- Keeps stones, spray and fingers off two rollers on top of a trailer coupler.
- Datum: centre of the rear roller; the front one is 36.5 mm ahead. Both are 31.75 mm in diameter and 86.6 mm long, on 15.9 mm bolts.
- The rollers turn between two upright walls, 92 mm apart inside, which end 55.5 mm ahead.
- Behind, the case's roof starts 70.5 mm back, its top 9.5 mm below the datum.
- Underneath, a moving rail has its top 15.9 mm below the datum. A bolt head on its centreline, 7.2 mm high with its washer and about 15 mm across, comes back from the front until its centre is 59.5 mm ahead. A second head like it moves under the cover, its centre going from 22.5 to 58.5 mm behind the datum.
- No load but knocks and the odd boot.
- It should need no fixings of its own.
- 2,000 a year.

With no fixings allowed, the roller bolts have to hold it. The gap between roller and wall is 2.7 mm a side, so 2 mm S235 fits in it: two ears hang down there, with 16.7 mm holes for the bolts.

The sheet is 91.4 mm wide, to drop between the walls. It passes 3.6 mm above the rollers, then slopes down at 38° to the front edge of the case's roof. At the front it turns down around a large radius to 2 mm above the rail. A notch 18 mm wide and 7.5 mm high lets the rail's bolt head through as the coupler moves in.

Blank and holes are laser-cut and the rest is folded. The ears are freed from the curved ends by cuts, so the side bends and the front and rear curves do not meet. Zinc plating follows.

The part in OpenSCAD (millimetres):

```openscad
// Roller cover. x runs forward and z up; the datum, the rear roller's centre, lies at x = 450.5, y = 0, z = 219.5.

$fn = 96;
eps = 0.01;

IN = 25.4;
CLEAR_5_8 = 16.3;
PLATE = 5;
CASE_Y = 51;
WALL_Y = CASE_Y - PLATE;
SLIDE_Z = 141.5;
SLIDE_H = 4.5 * IN;
SLIDE_TOP = SLIDE_Z + SLIDE_H / 2;
FRONT_D = 1.25 * IN;  // the rollers' diameter
FRONT_XS = [450.5, 487];
FRONT_Z = SLIDE_TOP + PLATE + FRONT_D / 2;
COVER = 2;
COVER_TOP = 241;
COVER_FRONT = 509;
COVER_Y = WALL_Y - 0.3;

top = COVER_TOP - COVER / 2;
front = COVER_FRONT - COVER / 2;
nose_r = 19;
tail_r = 54;
slope = 38;
flat_rear = FRONT_XS[0] - 16;
flat_front = front - nose_r;
skirt = SLIDE_TOP + PLATE + 2;
flat_mid = (flat_rear + flat_front) / 2;

// The point length past the end of the tail's bend, on the side of radius r.
function tail(r, length) = [
    flat_rear - r * sin(slope) - length * cos(slope),
    top - tail_r + r * cos(slope) - length * sin(slope)
];

// Points on an arc about c, from angle a to angle b.
function arc(c, r, a, b, steps = 32) = [
    for (i = [0 : steps])
        let (t = a + (b - a) * i / steps)
        c + r * [cos(t), sin(t)]
];

// A section from bottom up to z, y to each side, with its top corners rounded.
module arch(y, z, radius, bottom = skirt) {
    hull() {
        translate([-y, bottom]) square([2 * y, z - radius - bottom]);
        for (side = [-1, 1])
            translate([side * (y - radius), z - radius]) circle(r = radius);
    }
}

outer = tail_r + COVER / 2;
inner = tail_r - COVER / 2;

module cover_profile() {
    tail_c = [flat_rear, top - tail_r];
    nose_c = [flat_front, top - nose_r];
    polygon(concat(
        [tail(outer, 26)],
        arc(tail_c, outer, 90 + slope, 90),
        arc(nose_c, nose_r + COVER / 2, 90, 0),
        [[COVER_FRONT, skirt], [COVER_FRONT - COVER, skirt]],
        arc(nose_c, nose_r - COVER / 2, 0, 90),
        arc(tail_c, inner, 90, 90 + slope),
        [tail(inner, 26)]
    ));
}

module cover() {
    difference() {
        rotate([90, 0, 0])
            linear_extrude(2 * COVER_Y, center = true) cover_profile();
        // passes the rail's bolt
        translate([front, 0, skirt]) cube([2 * COVER, 18, 15], center = true);
        for (side = [-1, 1])
            translate([flat_mid, side * COVER_Y, top])
                cube([flat_front - flat_rear - 2, 4 * COVER + 4, COVER + 2 * eps], center = true);
    }
}

module sides() {
    rotate([90, 0, 0])
        linear_extrude(2 * COVER_Y + 2, center = true)
            difference() {
                union() {
                    hull()
                        for (x = FRONT_XS)
                            translate([x, FRONT_Z]) circle(d = 26);
                    translate([flat_mid, FRONT_Z + 15])
                        square([flat_front - flat_rear - 6, 30], center = true);
                }
                for (x = FRONT_XS)
                    translate([x, FRONT_Z]) circle(r = CLEAR_5_8 / 2 + 0.2);
            }
}

// the ears
module ears() {
    intersection() {
        translate([flat_rear + 1, 0, 0])
            rotate([90, 0, 90])
                linear_extrude(COVER_FRONT - flat_rear)
                    difference() {
                        arch(COVER_Y, COVER_TOP, 2 * COVER);
                        arch(COVER_Y - COVER, COVER_TOP - COVER, COVER, skirt - 1);
                    }
        sides();
    }
}

union() {
    cover();
    ears();
}
```
